This part closes a hand-crank gearbox and locates it in a lantern's rear shell, 100,000 times a year. From the crank axis, with z outward from the body's seam, the other two shafts lie at (12.7, −12.7) and (−12.7, −12.7) mm; the gearbox tray ends at z 22, its inner wall 15.7 mm outside the triangle of the three axes, and shell bosses wait at z 24 for screws of 2.2 mm at (±23.5, 5) and (±14, −34). The shell's crank bearing, a tube 16.1 mm across, reaches in to z 19; a 2 mm axle at the first shaft ends at z 24, pushes sideways with about 25 N and carries a gear ending at z 21.8, while the alternator's pinion at the other shaft ends at z 8 and must not creep off. The gear on the crank axis, 28.2 mm across its teeth, ends at z 21.2. The shell leaves room to z 28.5, except between the two lower screws, where the crank knob's pocket comes in past the cover from y −30.7 down.

The gap between tray and bosses is 2 mm, so the cover is a flat ABS plate of that thickness with four screw ears. It is moulded with every seat along one pull, which keeps the shaft centres true to each other.

Two fits do the locating. A 16.2 mm hole slips over the shell's bearing and sets the gearbox on the crank axis. A lip 1 mm deep drops inside the tray wall with 0.1 mm of play.

The axle's end sits in a blind hole of 2.05 mm, in a boss that rises 1.4 mm above the plate. Over 2 mm of length the pressure is 25 / (2 × 2) = 6.3 MPa, which ABS bears. The plate's underside is also the gear's thrust face, 0.2 mm above it.

A peg 3.2 mm across and 13.7 mm long hangs down over the alternator's shaft. It ends 0.3 mm above the pinion and keeps it on without touching it in normal running.

CAD program (FreeCAD, mm):

```python
"""Gear cover, about the crank axis. z 0 is the plate's underside, which lies 22 mm out from the body's seam."""

from math import cos, radians, sin, tan

import FreeCAD as App
import Part
from FreeCAD import Vector

DRAFT = 0.6
BEARING_D = 16.2
SEAT_D = 2.05
SHAFT_L = 7.5
FINE = (0.6, 47, 13, 0.3)
CENTRES = FINE[0] * (FINE[1] + FINE[2]) / 2
LAY_ANGLE, ROTOR_ANGLE = -45, -135
LAY, ROTOR = [(CENTRES * cos(radians(a)), CENTRES * sin(radians(a))) for a in (LAY_ANGLE, ROTOR_ANGLE)]
FRAME_Z, COVER_Z, PLATE, FRAME_R, FRAME_WALL = 0.5, 22, 2, 17.3, 1.6
GEAR_SCREWS = [(-23.5, 5), (23.5, 5), (-14, -34), (14, -34)]


def rod(d, z0, z1, at=((0, 0),)):
    """Round bosses or holes, d across, from height z0 to z1."""
    return [Part.makeCylinder(d / 2, z1 - z0, Vector(x, y, z0)) for x, y in at]


def gear_case(r, z0, z1):
    corners = [Vector(x, y, z0) for x, y in ((0, 0), ROTOR, LAY, (0, 0))]
    outline = Part.Face(Part.makePolygon(corners)).makeOffset2D(r)
    return outline.extrude(Vector(0, 0, z1 - z0))


def gear_flange(z0):
    ears = []
    for x, y in GEAR_SCREWS:
        inner, outer = Vector(0.8 * x, 0.8 * y, z0), Vector(x, y, z0)
        along = Vector(x, y, 0).normalize() * (6.4 / 2)
        side = Vector(-along.y, along.x, 0)
        outline = Part.Wire([
            Part.LineSegment(inner - side, outer - side).toShape(),
            Part.Arc(outer - side, outer + along, outer + side).toShape(),
            Part.LineSegment(outer + side, inner + side).toShape(),
            Part.Arc(inner + side, inner - along, inner - side).toShape(),
        ])
        ears.append(Part.Face(outline).extrude(Vector(0, 0, PLATE)))
    flange = gear_case(FRAME_R, z0, z0 + PLATE).fuse(ears).removeSplitter()
    return flange.cut(rod(2.4, z0, z0 + PLATE, GEAR_SCREWS))


# the lip centres the frame, and the shell's bearing centres the cover
lip = gear_case(FRAME_R - FRAME_WALL - 0.1, -1, 0).cut(gear_case(FRAME_R - FRAME_WALL - 1.1, -1, 0))

# keeps the pinion on its shaft
pin_l = COVER_Z - FRAME_Z - SHAFT_L - 0.3
pin = Part.makeCone(
    3.2 / 2,
    3.2 / 2 - pin_l * tan(radians(DRAFT)),
    pin_l,
    Vector(*ROTOR, 0),
    Vector(0, 0, -1),
)

result = (
    gear_flange(0)
    .fuse(lip)
    .cut(rod(BEARING_D, 0, PLATE))
    .fuse(rod(5.2, PLATE, PLATE + 1.4, [LAY]))
    .cut(rod(SEAT_D, 0, PLATE + 0.1, [LAY]))
    .fuse(pin)
    .removeSplitter()
)
Part.show(result)
```
